Magnet body for a spring-applied holding brake inside a motor. Energised, it pulls a steel armature back across 0.12 mm against the springs. Datum: the pole face, in mm, plus toward the armature; angles from the lead side.

- Coil on its former: 29.3 inside, 40.2 outside, 19.6 long, with a 5.4 wide terminal leaving outward at 14°, inserted from the pole face.
- Six springs, 4 outside, 39.5 N each at 16.5 length with the brake closed; the armature's bore is 16.
- Bearing carrier: flat at −24.5, with a 22 bore, 2 deep, for centring.
- M2.5 screws from both ends at radius 23.2, at 68°, 180° and 292°; they reach 6.8 in from the pole face and 6 from the rear.
- A 13 shaft turns through the middle.
- Housing bore 52.8, with four ridges of R2.25 centred at radius 25.5, at 45° and every 90°.
- Motor leads pass beyond radius 23, within ±17°.
- Up to 120 °C; 10,000 a year.

The body must conduct flux and has a notched outline, an annular groove and a slot, all running along one axis. That suits pressing and sintering; milling them from bar would take far longer. The spring pockets and threads are drilled afterwards, and the pole face is ground.

The outside is 51.4 mm. Notches of R2.75 clear the ridges by 0.5 mm, and a 50° way cut down to radius 22.75 passes the leads. The coil groove is 29 to 40.5 mm across and 20 mm deep. A 5.8 mm slot, open at the pole face, lets the coil drop in with its terminal.

Behind the groove 4.5 mm remains. At radius 14.5 this gives 2π × 14.5 × 4.5 = 410 mm² for flux, about the same as the inner pole's face after its spring pockets.

The pockets are 4.3 mm wide at radius 10.75, the middle of that pole, and 16.38 mm deep: spring length less air gap. A 21.8 mm pilot centres the body.

CAD program (build123d, mm):

```python
"""Brake body."""

import functools
import math
from build123d import *

def polar(radius, angle):
    return radius * math.cos(math.radians(angle)), radius * math.sin(math.radians(angle))


def slope(depth, angle):
    return depth * math.tan(math.radians(angle))


TAP_DRILL = {2.5: 2.05, 3: 2.5, 5: 4.2}
DRILL_ANGLE = 140
DRILL_PAST = 1.3                        # full-size hole under a blind thread
LOBE_CIRCLE_R, LOBE_R = 25.5, 2.25              # screw ports for the bearing carrier
LOBES = [polar(LOBE_CIRCLE_R, a) for a in (45, 135, 225, 315)]
BRAKE_D, BRAKE_L, BRAKE_BORE_D, BRAKE_PILOT_D, BRAKE_PILOT_H = 51.4, 24.5, 14, 21.8, 1.2
LOBE_PLAY, LEADWAY_R, LEADWAY_ARC = 0.5, 22.75, 50      # notches for the housing's lobes, which stay as extruded, and an open way for the leads
GROOVE_IN_D, GROOVE_OUT_D, GROOVE_DEPTH = 29, 40.5, 20
BRAKE_SCREW_R, BRAKE_ANGLES, BRAKE_THREAD_L = 23.2, (68, 180, 292), 7.5         # uneven, so that the brake fits one way only
BRAKE_SCREWS = [polar(BRAKE_SCREW_R, a) for a in BRAKE_ANGLES]
SPRING_L = 16.5
SPRING_POCKET_D = 4.3
SPRINGS = [polar((BRAKE_BORE_D + GROOVE_IN_D) / 4, a) for a in range(30, 360, 60)]
BRAKE_LEAD_ANGLE, LEAD_SLOT_W = 14, 5.8                 # open from the pole face down, for the bobbin's terminal
AIR_GAP = 0.12


def section(points):
    """Half of a round piece's section, as (radius, z) corners; a third number rounds that corner."""
    with BuildSketch(Plane.XZ) as half:
        with BuildLine():
            Polyline(*[p[:2] for p in points], close=True)
        make_face()
        for r, z, radius in (p for p in points if len(p) == 3):
            fillet(half.vertices().sort_by_distance((r, z, 0))[0], radius)
    return half.sketch


@functools.cache
def tapped_hole(size, length):
    """Blind thread down from z = 0, with the tap drill's run-on and point."""
    core, depth = TAP_DRILL[size] / 2, length + DRILL_PAST
    with BuildPart() as hole:
        revolve(section([(0, 0), (size / 2, 0), (size / 2, -length), (core, -length), (core, -depth),
                         (0, -depth - slope(core, 90 - DRILL_ANGLE / 2))]), Axis.Z)
    return hole.part


def facing(z, points, up=True):
    """Places on a face at z that looks up or down the axis."""
    return [Location((x, y, z), (0 if up else 180, 0, 0)) for x, y in points]


def sector(inner_r, outer_r, middle, arc, z):
    with BuildSketch(Plane.XY.offset(z)) as piece:
        with BuildLine():
            inner = CenterArc((0, 0), inner_r, middle - arc / 2, arc)
            outer = CenterArc((0, 0), outer_r, middle - arc / 2, arc)
            Line(inner @ 0, outer @ 0)
            Line(inner @ 1, outer @ 1)
        make_face()
    return piece.sketch


SPRING_DEPTH = SPRING_L - AIR_GAP


@functools.cache
def brake_outline():
    """Round, with notches for the housing's lobes and the open way for the leads."""
    with BuildSketch() as outline:
        Circle(BRAKE_D / 2)
        with Locations(*LOBES):
            Circle(LOBE_R + LOBE_PLAY, mode=Mode.SUBTRACT)
        add(sector(LEADWAY_R, BRAKE_D, 0, LEADWAY_ARC, 0), mode=Mode.SUBTRACT)
        fillet([v for v in outline.vertices() if abs(v.Y) > 1], 1)
    return outline.sketch


def groove_sketch():
    with BuildSketch() as groove:
        Circle(GROOVE_OUT_D / 2)
        Rectangle(BRAKE_D / 2, LEAD_SLOT_W, rotation=BRAKE_LEAD_ANGLE, align=(Align.MIN, Align.CENTER))
        Circle(GROOVE_IN_D / 2, mode=Mode.SUBTRACT)
    return groove.sketch


def brake_blank(stock=0):
    pilot_r, end = BRAKE_PILOT_D / 2, -BRAKE_L - BRAKE_PILOT_H
    with BuildPart() as blank:
        extrude(brake_outline(), BRAKE_L, dir=(0, 0, -1))
        if stock:
            extrude(brake_outline(), stock, dir=(0, 0, 1))
        revolve(section([(0, -BRAKE_L), (pilot_r, -BRAKE_L), (pilot_r, end + 0.3), (pilot_r - 0.3, end), (0, end)]), Axis.Z)
        extrude(groove_sketch(), GROOVE_DEPTH, both=True, mode=Mode.SUBTRACT)
        Hole(BRAKE_BORE_D / 2)
    return blank.part


with BuildPart() as body:
    add(brake_blank())
    with BuildSketch():
        with Locations(*SPRINGS):
            Circle(SPRING_POCKET_D / 2)
    extrude(amount=-SPRING_DEPTH, mode=Mode.SUBTRACT)
    with Locations(*facing(0, BRAKE_SCREWS), *facing(-BRAKE_L, BRAKE_SCREWS, up=False)):
        add(tapped_hole(2.5, BRAKE_THREAD_L), mode=Mode.SUBTRACT)

result = body.part
```
